- Four of these posts hold a grill's hot metal deck above its plastic base and keep the heat out of it.
- Datum: the seat in the base, z 0.
- Base: a round socket, 9.4 mm wide at the seat, 9.8 at z 7, opening to 12.4 at z 10. A 3.5 mm tapping screw comes up through the seat and reaches z 10.8.
- Deck: its underside lies at z 40.5. A second 3.5 mm tapping screw comes down to z 29.2.
- Load: 60 N in compression.
- Temperature: 165 °C at the top in steady use, with peaks near 200 °C. The base should stay below about 80 °C.
- 240,000 a year.

Most thermoplastics soften at the deck's temperature, and a metal post would pass the heat on. Mineral-filled phenolic stands the heat and insulates, and it can be pressed to shape in one step.

The post is 40.5 mm tall and tapers from 12 mm under the deck to 9 mm at the foot. The taper releases it from the mould and guides it into the socket, helped by a 1 mm chamfer. Even with 100 K across the 18 mm between the screws' tips, it passes only 0.5 W/mK x 87 mm² / 18 mm x 100 K = 0.24 W. Under 60 N its foot sees only about 2 MPa.

Each end has a blind hole 12.5 mm deep, so 15.5 mm of solid phenolic parts the two screws. The holes are 3.2 mm wide, large for a 3.5 mm screw, because phenolic is brittle and would crack round a tight thread. Peaks near 200 °C leave this grade no margin.

The model, in OpenSCAD:

```openscad
// Spacer. It takes a screw in each end; the two don't meet, so no metal leads the tray's heat (160 to 185 C here) into the base.

$fn = 96;

TOWER_SEAT = 30;
SPACER_D = 12;
SPACER_FOOT = 9;
SPACER_PILOT = 3.2; // the pilot is wide, as phenolic is brittle
SPACER_DEPTH = 12.5;
TRAY_Z = 71;
TRAY_T = 0.5;
UNDER_Z = TRAY_Z - TRAY_T;

height = UNDER_Z - TOWER_SEAT;
chamfer = 1;
eps = 0.01;

// The core of a drafted hole for a tapping screw, from its mouth at z, up (1) or down (-1).
module pilot_hole(d, depth, z, direction) {
    draft = tan(0.6);
    translate([0, 0, z])
        rotate([direction < 0 ? 180 : 0, 0, 0])
            translate([0, 0, -eps])
                cylinder(h = depth + eps, r1 = d / 2 + eps * draft, r2 = d / 2 - depth * draft);
}

module spacer() {
    lean = atan((SPACER_D - SPACER_FOOT) / 2 / height); // of the side, from upright
    difference() {
        rotate_extrude()
            polygon([
                [0, 0],
                [SPACER_FOOT / 2 - chamfer, 0],
                [SPACER_FOOT / 2 + chamfer * sin(lean), chamfer * cos(lean)],
                [SPACER_D / 2, height],
                [0, height]
            ]);
        pilot_hole(SPACER_PILOT, SPACER_DEPTH, height, -1);
        pilot_hole(SPACER_PILOT, SPACER_DEPTH, 0, 1);
    }
}

spacer();
```
